The thumb sets the auger's direction on a gutter robot's remote, and this is the knob it moves. Heights are from the surface of the grip, at the middle of the travel. The knob lies in a round-ended well 29.2 long, 12 wide and 2.6 deep. In the well's floor is a slot 9.8 × 4.9, with a collar round it, 1 mm thick, that rises to +0.5 and keeps rain out. Below stands a slide switch whose lever, 2 × 1.5 mm, ends at −2.0; the switch's body ends at −6.0. There are three positions, 2 mm apart. The knob is pushed on from above after the board is in, and the lever is all that holds it. Wet thumbs and gloves must be able to work it. 40,000 a year.

The knob has to roof over the collar in all three positions, so I make it a hollow shell. It is 24 × 11.5 mm, which leaves 0.6 mm at each end of the well after 2 mm of travel. Its 1.5 mm walls hang down outside the collar to 0.2 mm above the floor, and its ceiling passes 0.3 mm over the collar's top. Water would have to climb to get in.

The top is hollowed to an 85 mm radius, lowest in the middle at +2.4, so a gloved thumb pushes against a rising end.

A stem 5 × 4.3 mm goes down through the slot to −5.6, just above the switch's body. Its socket is 2.3 × 1.8 mm, 0.15 mm clear of the lever on each side, and four thin crush ribs, which stand 0.25 mm out from its walls, take up the difference. A socket of 2.04 × 1.54 mm would be only 0.02 mm clear on each side. Lever and moulding scatter by more, say ±0.1 and ±0.05 mm in width, so a thick lever would jam on its walls. Here the thickest lever still leaves 0.075 mm on each side, into which the squashed ribs can spread. The ribs overlap the lever by 0.2 mm across each pair, 0.05 mm at worst, and grip without needing an exact bore. It is moulded in ASA, gated at one end of the skirt, which lies hidden in the well.

CAD program (CadQuery, mm):

```python
"""Spin slider."""

import cadquery as cq

DRAFT = 0.6
SPIN_SIZE = (24, 11.5)
SPIN_DISH = 85
REMOTE_BOARD_Z = -10.5  # its top, under the grip's crown


def box_corners(u, v, r):
    """A rectangle u by v with round corners."""
    return cq.Sketch().rect(u, v).vertices().fillet(r)


def stadium(u, v):
    return box_corners(u, v, min(u, v) / 2 - 0.05)


SPIN_FLOOR = -2.6

long, wide = SPIN_SIZE
socket = (REMOTE_BOARD_Z + 4.9, REMOTE_BOARD_Z + 8.5)

slider = (
    cq.Workplane("XY", origin=(0, 0, SPIN_FLOOR + 0.2))
    .placeSketch(stadium(long, wide))
    .extrude(4 - (SPIN_FLOOR + 0.2), taper=DRAFT)
)
dish = cq.Workplane("XZ").moveTo(0, 2.4 + SPIN_DISH).circle(SPIN_DISH).extrude(wide, both=True)
slider = slider.cut(dish).faces(">Z").edges().fillet(0.8)

hollow = (
    cq.Workplane("XY", origin=(0, 0, SPIN_FLOOR + 0.2))
    .placeSketch(stadium(long - 2 * 1.5, wide - 2 * 1.5))
    .extrude(0.8 - (SPIN_FLOOR + 0.2), taper=DRAFT)
)
stem = (
    cq.Workplane("back", origin=(0, 0, 1))
    .placeSketch(box_corners(5, 4.3, 0.8))
    .extrude(1 - socket[0], taper=DRAFT)
)
# clears the thickest lever, with room for the squashed ribs
lever = cq.Workplane("XY", origin=(0, 0, socket[0])).rect(2.3, 1.8).extrude(socket[1] - socket[0])
# four crush ribs grip the switch's lever
ribs = (
    cq.Workplane("XY", origin=(0, 0, socket[0] + 0.4))
    .pushPoints([(-1.2, 0), (1.2, 0), (0, -0.95), (0, 0.95)])
    .circle(0.6 / 2)
    .extrude(socket[1] - socket[0] - 0.4)
)

result = slider.cut(hollow).union(stem).cut(lever).union(ribs)
```
